We need the piece that leads a rotor from the lid of a pulse magnetizing fixture into its bore.

Take the top end of the upright stainless liner as datum, on its axis. The liner is 20 mm outside and 17 mm in the bore, with the bore's edge opened to 18 mm. Its outside is free for 8 mm down, as far as an earth tab. The aluminium lid's underside is 5 mm above the datum. A 28 mm recess in it rises to 12 mm, where a lip with an 18 mm loading hole closes it. That hole may stand 0.6 mm off the liner's axis, and heights may err by 0.5 mm.

A 16 mm steel rotor passes down and up every 4 s. The coil, which ends 44.5 mm below the datum, pulses each time, and a closed metal ring here would carry induced current. I expect the liner's end to stay below 90 °C, still to be tested. The lid goes on last and comes off for service. Quantity: 40 a year.

The rotor has only 0.5 mm round it in the liner, so the bush takes its position from the liner and floats in the lid. A socket 20.2 mm wide and 5 mm deep drops over the liner's end, and the 17 mm bore carries on upwards.

The outside is 26.6 mm, which leaves 0.7 mm all round in the recess: the 0.6 mm error of the hole plus 0.1 mm of play on the liner. At 16 mm long the bush stops 1 mm below the lip, so a height error of 0.5 mm cannot make the lid press on the liner. If a rotor lifts it by that 1 mm, 4 mm of socket still holds. It therefore needs no screws and lifts off once the lid is away.

The mouth is coned from 20 to 17 mm. Even 0.7 mm off centre it reaches 9.3 mm from the hole's axis, beyond the hole's 9 mm radius, so on its way down the rotor meets a slope and no ledge. On its way up, with every offset at its worst, it can catch the lip by 0.2 mm; to be tested.

Acetal slides well on steel and carries no induced current. At 40 a year it is turned from bar.

The model, in FreeCAD:

```python
"""Guide bush. Z = 0 is its lower end, 5 mm below the liner's top end."""

import FreeCAD as App
import Part
from FreeCAD import Vector

EDGE = 0.5  # edge break
PLAY = 0.1  # in close seats
PLATE_T = 9
POST_H = 200
TOP_LIP = 2
DECK = 2 * PLATE_T
CEILING = DECK + POST_H
TOP = CEILING + PLATE_T
LEG_H = 60
LEDGE = 3
BORE = 17
LINER_D = 20
LINER_L = 132
BUSH_D = 26.6
BUSH_SOCKET = 5
BUSH_FLOAT = 1
BUSH_LEAD = 1.5
UNDER = DECK + LEG_H
BUSH_Z = UNDER + LEDGE + LINER_L - BUSH_SOCKET
BUSH_L = TOP - TOP_LIP - BUSH_Z - BUSH_FLOAT


def boss(d, low, high):
    return Part.makeCylinder(d / 2, high - low, Vector(0, 0, low))


part = boss(BUSH_D, 0, BUSH_L)
part = part.makeChamfer(EDGE, [e for e in part.Edges if e.BoundBox.ZMin > BUSH_L - EDGE])
part = part.cut(boss(BORE, 0, BUSH_L))
# its mouth is wider than the loading hole, wherever it floats
part = part.cut(Part.makeCone(BORE / 2, BORE / 2 + BUSH_LEAD, BUSH_LEAD, Vector(0, 0, BUSH_L - BUSH_LEAD)))
part = part.cut(boss(LINER_D + 2 * PLAY, 0, BUSH_SOCKET))

result = part
Part.show(result)
```
